Two floats lie under a robot's deck, one on each hand, and each must lift 6.5 N in fresh water at 100 m depth. Heights count from the sheet they stand on, and positions from the hull's middle, sideways then lengthwise. The deck is 25.9 mm up, but only 21.4 mm in a bow recess that widens forward from the centreline, and catch pads hang 2 mm below it near (158, ±205), with arms that reach 25 mm down from 153 outward. Keep clear of a beacon of radius 31 at the middle, a strobe of radius 12 at 145 aft, a plinth of radius 38 with side lugs out to 46.5 at 188 forward, ducts of radius 45 at (155, ±117), and a tall block with corners rounded to 10 from 78 outward between ±66. Pillars 12 mm thick stand at (64, ±136), and screw heads at (63, ±228) and (92, ±117). Nuts wait at (64, ±90). Handles cross at ±260. A year takes 60.

Little height is free, so the lift has to come from area. The block is a 25 mm slab of rigid closed-cell foam, 150 kg/m³ and rated for 100 m, which ends 0.9 mm under the deck. It spreads out between the ducts and the centre units, and narrows to a neck between the beacon and the tall block, 4 mm and 2 mm from them. About 0.88 litres remain, and 0.88 x 0.85 x 9.81 = 7.3 N.

The recess and the catch pads would touch a full-height slab, so its top is cut 5 mm lower there. Only the bow has the recess, but I cut both ends alike. One shape, turned half round, then fits either hand.

Milling the outline, steps and bores needs no mould. Bores of 14 mm pass the pillars and screw heads. Two M4 screws hold the block, with their heads sunk to 14.5 mm above the sheet so that a 20 mm screw reaches the nuts.

The model, in CadQuery:

```python
"""Deck buoyancy block. Both ends are rebated alike, so that it fits either side."""

import cadquery as cq

DUCT_X = 155
DUCT_Y = 117
DECK_SCREW = (64, 136)
BRIDGE_SCREW = (63, 228)
CLEAR_4 = 4.5
PILLAR_SCREW = 14
FOAM_CORNER, FOAM_BORE = 10, 14
DECK_FOAM_EDGE = [(35, 36), (8, 36), (8, 126), (50, 148), (50, 246), (136, 246), (152, 172), (104, 172), (104, 70), (76, 70)]  # the aft half
DECK_FOAM_T, DECK_FOAM_SCREW, DECK_FOAM_SEAT = 25, (64, 90), 14.5
DECK_FOAM_REBATES, DECK_FOAM_REBATE = [((0, 46), (104, 250)), ((124, 250), (146, 166))], 5  # their walls in the aft half, and their depth; they clear the deck's recess and the pads of its catches
PAD_X = 49


def both_halves(points):
    """A closed outline's points, from those of its aft half."""
    return points[::-1] + [(x, -y) for x, y in points]


def pair(x, y):
    return [(x, y), (x, -y)]


pillar_head = (DUCT_X - PAD_X - PILLAR_SCREW, DUCT_Y)
corners = [p for wall in DECK_FOAM_REBATES for p in wall]

# for the pillars and the bridge's screws, and for its own screws and their heads
foam = (
    cq.Workplane("XY")
    .polyline(both_halves(DECK_FOAM_EDGE))
    .close()
    .extrude(DECK_FOAM_T)
    .edges("|Z")
    .fillet(FOAM_CORNER)
    .faces(">Z")
    .workplane(origin=(0, 0, 0))
    .pushPoints(pair(*DECK_SCREW) + pair(*BRIDGE_SCREW) + pair(*pillar_head))
    .hole(FOAM_BORE)
    .faces(">Z")
    .workplane(origin=(0, 0, 0))
    .pushPoints(pair(*DECK_FOAM_SCREW))
    .cboreHole(CLEAR_4, FOAM_BORE, DECK_FOAM_T - DECK_FOAM_SEAT)
)

# everything outside the rebates' walls
rebate = (
    cq.Workplane("XY", origin=(0, 0, DECK_FOAM_T))
    .rect(400, 600)
    .polyline(both_halves(corners))
    .close()
    .extrude(-DECK_FOAM_REBATE)
)

result = foam.cut(rebate)
```
